- Each boat carries two of these buoyancy pieces in its closed bow, one on top of the other; 4 a year.
- They keep the bow up if the compartment floods.
- Datum: mast axis, y positive aft, z = 0 on the rim of the hull bottom, which the lower piece rests on.
- Hull side, outer plan, port half (starboard mirrors it): straight lines through (118, 104), (118, 33), (53, -32) and (0, -126) mm, with the last three corners rounded to R55, R100 and R33. The side is upright and 3 mm thick.
- Aft limit: a flat bulkhead face at y = 23 mm.
- Above: a cable duct, its underside at z = 43 mm.
- Load: only its own lift. It may stand in water for days.

Lift is volume, so the piece fills the plan of the bow and as much height as the duct leaves. Two layers of 20 mm take 40 of the 43 mm. Each has about 12,000 mm² of area, so it displaces 0.24 litre and lifts about 0.24 kg, less its own weight.

The hull side is upright at this height, so a flat sheet with square edges follows it and no carving is needed. Both layers are the same piece. The outline stays 0.2 mm off the side and 0.1 mm off the bulkhead, which is enough for contact adhesive and lets the layer drop in from above.

The foam has closed cells, as an open sponge would fill and lose its lift. It is cut flat by laser straight from the hull's outline, with no tool to make.

The model, in CadQuery:

```python
"""Bow foam."""

import cadquery as cq

SHEET = 3
BOND = 0.1  # glue line
SHOULDER_X = 118
SIDE_END = (SHOULDER_X, 104)
SHOULDER, SHOULDER_R = (SHOULDER_X, 33), 55
CHINE, CHINE_R = (53, -32), 100
STEM, STEM_R = (0, -126), 33
FORE_BULKHEAD_Y = 23
FOAM_T = 20
FOAM_GAP = 0.2

INSET = SHEET + FOAM_GAP


def mirrored(corners):
    return [(-x, y) for x, y in reversed(corners)]


side = [CHINE, SHOULDER, SIDE_END]

# The bow inside the sheet; the chines are hollow, so their radius grows
foam = (
    cq.Workplane("XY")
    .polyline([STEM] + side + mirrored(side))
    .close()
    .offset2D(-INSET, "intersection")
    .extrude(FOAM_T)
)
foam = foam.edges("|Z").edges(">>Y[1]").fillet(CHINE_R + INSET)
foam = foam.edges("|Z").edges("<Y").fillet(STEM_R - INSET)
foam = foam.edges("|Z").edges(">>Y[-2]").fillet(SHOULDER_R - INSET)

# Cut off at the fore bulkhead
aft = (
    cq.Workplane("XY")
    .box(400, 200, FOAM_T, centered=(True, False, False))
    .translate((0, FORE_BULKHEAD_Y - BOND, 0))
)

result = foam.cut(aft)
```
